- The lower ear of a fork that carries a front wheel and turns about an upright kingpin.
- Datum: the kingpin's axis at the ear's upper face.
- An upright steel web, 36 mm wide, joins it; the web's near face is 18 mm outboard.
- A 25 mm shim under the hollow kingpin bears on the upper face. An M10 screw passes through kingpin and plate, with a 20 mm washer below.
- The fork turns up to 63 degrees. The arm's stiffener passes 7 mm above the upper face.
- Loads: 520 N upright from the wheel, doubled in a bump; 1.4 kN sideways from the kingpin.
- Exposed to road spray.
- 40 a year.

This is a short bracket between a web and a pin, loaded mostly in bending at the web. Doubled in a bump, the wheel's load is 1,040 N at 18 mm, or 19 N m. On a foot 36 mm wide and 8 mm thick that is about 49 MPa. The 1.4 kN from the kingpin acts in the plate's own plane and adds only 5 MPa. S355 plate carries this easily and welds well.

The outline is a taut line from the 36 mm foot round a 16 mm nose, so the 25 mm shim rests fully on the plate with 3.5 mm to spare. That makes it a flat laser-cut part with no bends.

The hole is 10 mm, a close fit on the screw. Welding would pull it out of line with the fork's upper plate, so both are laser-cut at 9 mm, and after welding are drilled through in line at 9.8 mm and reamed together to 10 mm. The model shows the finished hole; the cutting file needs the 9 mm one.

The model, in build123d:

```python
"""Knuckle ear. The origin lies on the kingpin's axis at mid-thickness, 4 mm below the upper face; y points outboard, to the web."""

import math
from build123d import *

KNUCKLE_PLATE = 8
KINGPIN_BOLT = 10
YOKE_WEB = 18


def polar(radius, angle):
    return radius * math.cos(math.radians(angle)), radius * math.sin(math.radians(angle))


def hull(*circles):
    """The taut outline round circles (x, y, radius), which are given anticlockwise."""
    pairs = list(zip(circles, circles[1:] + circles[:1]))
    normals = [math.degrees(math.atan2(b[1] - a[1], b[0] - a[0]) - math.acos((a[2] - b[2]) / math.dist(a[:2], b[:2]))) for a, b in pairs]
    with BuildSketch() as outline:
        with BuildLine():
            for (a, b), before, after in zip(pairs, normals[-1:] + normals, normals):
                if a[2]:
                    CenterArc(a[:2], a[2], before, (after - before) % 360)
                Line(Vector(a[:2]) + polar(a[2], after), Vector(b[:2]) + polar(b[2], after))
        make_face()
    return outline.sketch


def yoke_ear(*arm):
    with BuildPart() as ear:
        with BuildSketch():
            add(hull((-YOKE_WEB, YOKE_WEB, 0), (0, 0, 16), *arm, (YOKE_WEB, YOKE_WEB, 0)))
            Circle(KINGPIN_BOLT / 2, mode=Mode.SUBTRACT)
        extrude(amount=KNUCKLE_PLATE / 2, both=True)
    return ear.part


result = yoke_ear()
```
